- Job: join a rigid tube to the very thin end lip of a metal bellows, vacuum-tight.
- Datum: the tube's shoulder, z = 0, with the bellows toward +z.
- Tube, stainless 304: 63.5 mm outside up to the shoulder, then 62.5 mm to its end at z = 2 mm. Bore 60.2 mm.
- Bellows lip, stainless 304: 0.2 mm thick, 75.8 mm across. Its underside is at z = 4.0 mm at the edge and rises inward at 3°. The fold wall runs on inward to 61 mm.
- The first full fold, 84 mm across, starts at z = 7 mm. Clamps outside allow an 80 mm circle.
- Load along the axis: up to 500 N of pull with the bellows stretched, and 320 N of push with it squeezed.
- The vacuum side is rinsed and dried, so it must not trap liquid.
- Bake at 150 °C. Quantity 2,000 a year.

The hard part is fusing a 0.2 mm lip to something solid. The lip sits in a 76 mm seat, inside a rim 0.5 mm wide and 0.4 mm high that melts down over it and replaces filler. The back tapers from 65 mm to a 1 mm edge at 77 mm, so little metal draws heat from this weld.

In squeeze the lip bears on a land from 72 to 76 mm, sloped to match it, which relieves the weld. Inside the land the face falls away to z = 2 mm at 66 mm, leaving only the 2 mm lap on the land hard to dry, which must be tested. That level is also flush with the tube's end, so the two faces can be TIG welded together. The bore is 62.6 mm.

At its root, 66 mm across, the sloping web is 1.5 mm thick. With 500 N at a 5 mm lever, it sees 6 × 500 / (π × 66) × 5 / 1.5² = 32 MPa.

Stainless 304 matches both neighbours. Turning seat and bore in one chucking of hollow bar keeps the lip's 0.1 mm gap even.

The part in CadQuery (millimetres):

```python
"""Collar. Back on z = 0, seat toward +z."""

from math import radians, tan
import cadquery as cq

SOCKET_D = 62.6  # centres the tube
SPIGOT_L = 2
COLLAR_D = 77
HUB_D = 65  # the back tapers from here to a thin edge
EDGE_T = 1
SEAT_D = 76  # centres and rounds the bellows' lip
SEAT_DEPTH = 0.4  # its rim is melted down over the lip in place of filler
LAND_D = 72  # the lip lies on a land from here outward, which takes the squeeze off the weld
RELIEF_D = 66  # leaves the rest of the lip open to rinsing and pumping
RELIEF_DEPTH = 2
FLANK_ANGLE = 3
FLANK_SLOPE = tan(radians(FLANK_ANGLE))
LAND_RISE = round(FLANK_SLOPE * (SEAT_D - LAND_D) / 2, 1)
SEAT_Z = SPIGOT_L + RELIEF_DEPTH
COLLAR_T = SEAT_Z + SEAT_DEPTH

collar = (
    cq.Workplane("XZ")
    .polyline([
        (SOCKET_D / 2, 0),
        (HUB_D / 2, 0),
        (COLLAR_D / 2, COLLAR_T - EDGE_T),
        (COLLAR_D / 2, COLLAR_T),
        # Relief, land and seat
        (SEAT_D / 2, COLLAR_T),
        (SEAT_D / 2, SEAT_Z),
        (LAND_D / 2, SEAT_Z + LAND_RISE),
        (RELIEF_D / 2, SPIGOT_L),
        (SOCKET_D / 2, SPIGOT_L),
    ])
    .close()
    .revolve(360, (0, 0, 0), (0, 1, 0))
)

result = collar
```
